- Side wall of a rover's sensor box, used on the left and the right.
- Datum: the deck under the box's centre; y aft, z up.
- It fits between base and top, z = 10 and 179, and between the front and back panels, y = ±86.
- Corner posts behind it have M4 threads at y = ±78.5, z = 72 and 118.
- A depth camera looks out at y = −18, z = 166.5; its rim is 75 × 18 mm with round ends.
- A cooling pod of 0.5 kg, 160 × 120 mm, sits outside, centred at y = 9, z = 84. Its M4 screws are at y = −47 and 65, z = 32 and 136. Air must pass into it freely.
- Two M3 cable-tie screws at y = 34 and 66, z = 171.
- Dust and drips; two per rover, six a year.

The load is only a half-kilogram pod, so 3 mm 5052 sheet is enough, laser-cut to 171.6 × 168.6 mm and left bare. The opening is 172 × 169 mm, which leaves 0.2 mm of play at each edge. At the opening's full size, a panel cut 0.1 mm over wouldn't go in between base and top, or would hold the front and back panels off their posts.

The camera looks through a 76 × 19 mm slot, 0.5 mm clear of its rim all round. Behind the pod a 100 × 80 mm window with 10 mm corners lets the air through, and the pod covers it completely. That leaves 33 mm of sheet between window and camera slot.

3 mm of aluminium is a short thread for the pod's M4 screws, so clinch nuts go into 5.4 mm holes. The light cable-tie screws are tapped straight into the sheet. Every feature goes right through, so one panel serves both sides; only the clinch nuts are pressed in from the opposite face.

CAD program (CadQuery, mm):

```python
"""Box flank."""

import cadquery as cq

CLEAR = {3: 3.4, 4: 4.5, 5: 5.5, 6: 6.6, 8: 9, 10: 11}


def grid(us, vs):
    return [(u, v) for u in us for v in vs]


def pm(size, middle=0):
    return (middle - size, middle + size)


BOX_Y, BOX_H, SKIN = 89, 185, 3
BASE_T = 10
TOP_T = 6
PLAY = 0.2  # at each edge, so that a panel cut slightly over size still goes in
POST = 15
FLANK_ZS = (72, 118)
CAMERA = (84, 25, 25)
CAMERA_SLOT = (76, 19)
CAMERA_Z = BOX_H - TOP_T - CAMERA[2] / 2
SIDE_CAMERA_Y = -18
POD_AT = (9, 84)
POD_SCREWS = grid(pm(56), pm(52))
CLINCH = {4: (5.4, 7.9), 5: (6.4, 8.7)}
FLANK_STUDS = grid((34, 66), (171,))


def moved(points, by):
    return [(u + by[0], v + by[1]) for u, v in points]


POST_Y = BOX_Y - SKIN - POST / 2
FLANK_SCREWS = grid(pm(POST_Y), FLANK_ZS)


def box_skin(half, screws, camera):
    """A panel drawn flat: x aft, y up; z = 0 is its outer face on the left side, its inner face on the right."""
    width = 2 * (half - PLAY)
    height = BOX_H - TOP_T - BASE_T - 2 * PLAY
    return (
        cq.Workplane("XY")
        .box(width, height, SKIN, centered=(True, False, False))
        .translate((0, BASE_T + PLAY, -SKIN))
        .copyWorkplane(cq.Workplane("XY"))
        .pushPoints(screws)
        .hole(CLEAR[4])
        .pushPoints([(camera, CAMERA_Z)])
        .slot2D(*CAMERA_SLOT)
        .cutBlind(-SKIN)
    )


def make_box_flank():
    window = (
        cq.Workplane("XY")
        .box(100, 80, SKIN, centered=(True, True, False))
        .edges("|Z")
        .fillet(10)
        .translate((*POD_AT, -SKIN))
    )
    return (
        box_skin(BOX_Y - SKIN, FLANK_SCREWS, SIDE_CAMERA_Y)
        .cut(window)
        .pushPoints(moved(POD_SCREWS, POD_AT))
        .hole(CLINCH[4][0])
        .pushPoints(FLANK_STUDS)
        .hole(3)
    )


result = make_box_flank()
```
